Two plates of a toy's head, each 20 mm thick and 40 mm apart, are tied together by two of these cross pins, whose ends must lie flush with the plates' outer faces. The plates have plain 15.6 mm holes, and the pin must hold in them by friction yet go in and out by hand, with at most 30 N for each hole. Between the plates one pin is also the pivot of a swinging arm, whose holes are 16.4 mm; arm and cam together load it with about 4 N at mid-span. The other stops the arm when a child lifts it too far. The toy is used indoors and should be light. With 100,000 needed a year, the same piece serves both places.

A solid pin with a press fit would be at the mercy of tenths of a millimetre. A hollow one can spring, so I blow mould it in PP with a 1 mm wall.

The section is 15 mm round with two opposite crests, 16 mm across. A 15.6 mm hole presses the crests in by 0.4 mm, and the other two sides have 0.3 mm each to bulge into. I estimate 13 to 17 N a hole, to be tested. The crests still leave 0.4 mm of play in the arm's 16.4 mm holes.

The closed ends can't spring, so the crests run out over the last 9 mm, down to 14.2 mm, which also leads the pin in. They stay whole over the inner 11 mm of each plate. At 80 mm long the ends lie flush.

As a beam over 40 mm it sees 4 × 40 / 4 = 40 N·mm on about 144 mm³, or 0.3 MPa. The mould parts on the narrow sides, so flash stays off the crests.

CAD program (build123d, mm):

```python
"""Head dowel."""

from math import acos, cos, sin
from build123d import *

BORE_D = 15.6  # the plates' plain hole, which grips the pin
SQUEEZE = 0.4  # interference on a blown dowel, from two sides only, with room to bulge on the other two
BREAK = 0.3  # a broken edge
FIT_PLAY = 0.1  # all round a piece that another only locates
RUN_PLAY = 0.2  # all round a piece that turns
BLOWN_WALL = 1
DOWEL_D, DOWEL_W, DOWEL_CREST_R = 15, BORE_D + SQUEEZE, 4  # round, but for two low crests that a hole presses in
DOWEL_END_D = 14.2
RUN_OUT = 9  # a closed end can't spring, so the grip dies away over this length before it
NEEDLE_D = 2.5
PINCH_W, PINCH_H = 1.2, 0.3  # the seam across a blown piece's closed end
DOWEL_EDGE = 3
HEAD_DOWEL_L = 80
AXLE_D = BORE_D - 2 * RUN_PLAY  # an axle that would turn in the same hole; here it only sets the length of the pinch seam


def profile(points, plane=Plane.XZ):
    """A closed outline through the points (u, v); a third number rounds that corner."""
    with BuildSketch() as sketch:
        with BuildLine():
            Polyline(*[p[:2] for p in points], close=True)
        make_face()
        for u, v, *radius in points:
            if radius:
                fillet(sketch.vertices().sort_by_distance((u, v, 0))[0], radius[0])
    return plane * sketch.sketch


def turned(points):
    """The profile (radius, height) revolved about Z."""
    with BuildPart() as body:
        revolve(profile(points), Axis.Z)
    return body.part


def blown(body, length, edge):
    """That body along Z, with the pinch seam across its lower end."""
    seam = profile([(-PINCH_W / 2, PINCH_H), (-PINCH_W / 4, 0), (PINCH_W / 4, 0), (PINCH_W / 2, PINCH_H)])
    with BuildPart() as bar:
        add(body(length, edge, 0))
        extrude(seam, AXLE_D / 2 - edge - BREAK, both=True)
    return bar.part


def dowel_section(inset):
    """A round with a crest at each end of the X axis."""
    r, crest = DOWEL_D / 2 - inset, DOWEL_CREST_R - inset
    flank = acos((r - crest) / (DOWEL_W / 2 - DOWEL_CREST_R))
    x, y = r / cos(flank), r / sin(flank)
    return profile([(x, 0, crest), (0, y, r), (-x, 0, crest), (0, -y, r)], Plane.XY)


def dowel_body(length, edge, inset):
    """The crests run out into round ends; an inset gives the hollow."""
    bottom, top = PINCH_H + inset, length - inset
    end, clear = DOWEL_END_D / 2 - inset, DOWEL_W / 2 + FIT_PLAY - inset
    with BuildPart() as body:
        extrude(dowel_section(inset), length, dir=(0, 0, 1))
        add(turned([(0, bottom), (end, bottom, edge - inset), (clear, RUN_OUT), (clear, length - RUN_OUT), (end, top, edge - inset), (0, top)]), mode=Mode.INTERSECT)
    return body.part


body = dowel_body
length = HEAD_DOWEL_L
edge = DOWEL_EDGE

r, top = NEEDLE_D / 2, length - BLOWN_WALL
with BuildPart() as bar:
    add(blown(body, length, edge))
    add(body(length, edge, BLOWN_WALL), mode=Mode.SUBTRACT)
    add(turned([(0, top - 1), (r + BLOWN_WALL, top - 1), (r + BLOWN_WALL, top), (r, top, BLOWN_WALL - 0.1), (r, length), (0, length)]), mode=Mode.SUBTRACT)

result = bar.part
```
